Two of these guide the halves of a telescopic shaft on a picking robot (600 a year).

Origin on the shaft's axis, at the collar's near face. Two carbon rods, 16 mm in diameter, arrive at x ±18 and end in the collar. Two more of the same size, at y ±18, slide through it in split plastic bushes, 22 mm outside and 35 mm long. Each bush is located by an M5 screw from outside at half its length, and must come out without taking the shaft apart.

At both ends of travel a face of the collar strikes metal with up to 5.1 kN. A push-in rubber buffer should touch first: 9.5 mm in diameter and 9.5 mm high, with a stem 5.4 mm thick and 8 mm long that grips in a 5 mm hole. The shaft turns with up to 36 N m. Keep within 75 mm across.

Four rods on an 18 mm radius suggest four lobes, so I mill the collar from 6061 as a cross of lobes of 14 mm radius, 64 mm across. It is 35 mm thick, like the bushes.

The bushes sit in 22 H7 holes that go right through, so with the M5 screw backed out they can be pushed out along the rod. The wall outside them is 3 mm, just enough thread for a screw that only locates.

The fixed rods are bonded 30 mm deep, leaving a 5 mm floor. Half of 5.1 kN on 1,500 mm² of glue is 1.7 N/mm². An M4 set screw backs up each bond.

Each face has a central pocket for a buffer, 11 mm wide and 7.5 mm deep. The rubber stands 2 mm proud. The pocket holds 713 mm³ and the rubber is at most 673, so it can sink right in and the faces take the blow.

The part in CadQuery (millimetres):

```python
"""Slide collar, down from z = 0. All rods run along z: its own two enter at z = 0, on the x axis; the other two slide through its bushes, on the y axis."""

import math

import cadquery as cq

LEAD_IN = 0.5
BOND = 0.1  # glue gap on the diameter
SHAFT_ROD_D = 16
SHAFT_ROD_R = 18
LOBE_BLEND = 7.5
COLLAR_H = 35
LOBE_R = 14
COLLAR_SCREW_Z = 12
COLLAR_CHAMFER = 2
COLLAR_SEAT = 30
BUSH_D = 22
BUSH_SCREW = 5
BUFFER_HOLE = 5
BUFFER_POCKET_D, BUFFER_POCKET = 11, 7.5  # a buffer has room to sink right in, so that a hard stop bears metal on metal


def round_z(z, d, angles):
    """Holes into a lobe from its outside, at these angles about Z."""
    hole = cq.Workplane("YZ", origin=(SHAFT_ROD_R, 0, z)).circle(d / 2).extrude(LOBE_R)
    return [hole.rotate((0, 0, 0), (0, 0, 1), a) for a in angles]


def collar_plan():
    """Four lobes, with a blend centred on each diagonal between them."""
    reach = LOBE_R + LOBE_BLEND
    blend = SHAFT_ROD_R / math.sqrt(2) + math.sqrt(reach**2 - SHAFT_ROD_R**2 / 2)
    c = blend / math.sqrt(2)
    m = (blend - LOBE_BLEND) / math.sqrt(2)
    # where a blend meets the lobe on +x
    a = SHAFT_ROD_R + (c - SHAFT_ROD_R) * LOBE_R / reach
    b = c * LOBE_R / reach
    tip = SHAFT_ROD_R + LOBE_R
    return (
        cq.Workplane("XY")
        .moveTo(a, -b)
        .threePointArc((tip, 0), (a, b))
        .threePointArc((m, m), (b, a))
        .threePointArc((0, tip), (-b, a))
        .threePointArc((-m, m), (-a, b))
        .threePointArc((-tip, 0), (-a, -b))
        .threePointArc((-m, -m), (-b, -a))
        .threePointArc((0, -tip), (b, -a))
        .threePointArc((m, -m), (a, -b))
        .close()
    )


COLLAR_FACES = ((">Z", 0), ("<Z", -COLLAR_H))
ROD_HOLE_D = SHAFT_ROD_D + BOND

collar = collar_plan().extrude(-COLLAR_H).faces("|Z").edges().chamfer(COLLAR_CHAMFER)
collar = (
    collar.faces(">Z")
    .workplane(origin=(0, 0, 0))
    .pushPoints([(SHAFT_ROD_R, 0), (-SHAFT_ROD_R, 0)])
    .cskHole(ROD_HOLE_D, ROD_HOLE_D + 2 * LEAD_IN, 90, COLLAR_SEAT)
)
for face, z in COLLAR_FACES:
    collar = (
        collar.faces(face)
        .workplane(origin=(0, 0, z))
        .pushPoints([(0, SHAFT_ROD_R), (0, -SHAFT_ROD_R)])
        .cskHole(BUSH_D, BUSH_D + 2 * LEAD_IN, 90)
    )
for face, z in COLLAR_FACES:
    collar = (
        collar.faces(face)
        .workplane(origin=(0, 0, z))
        .cboreHole(BUFFER_HOLE, BUFFER_POCKET_D, BUFFER_POCKET)
    )
for screw in round_z(-COLLAR_SCREW_Z, 4, (0, 180)) + round_z(-COLLAR_H / 2, BUSH_SCREW, (90, 270)):
    collar = collar.cut(screw)

result = collar
```
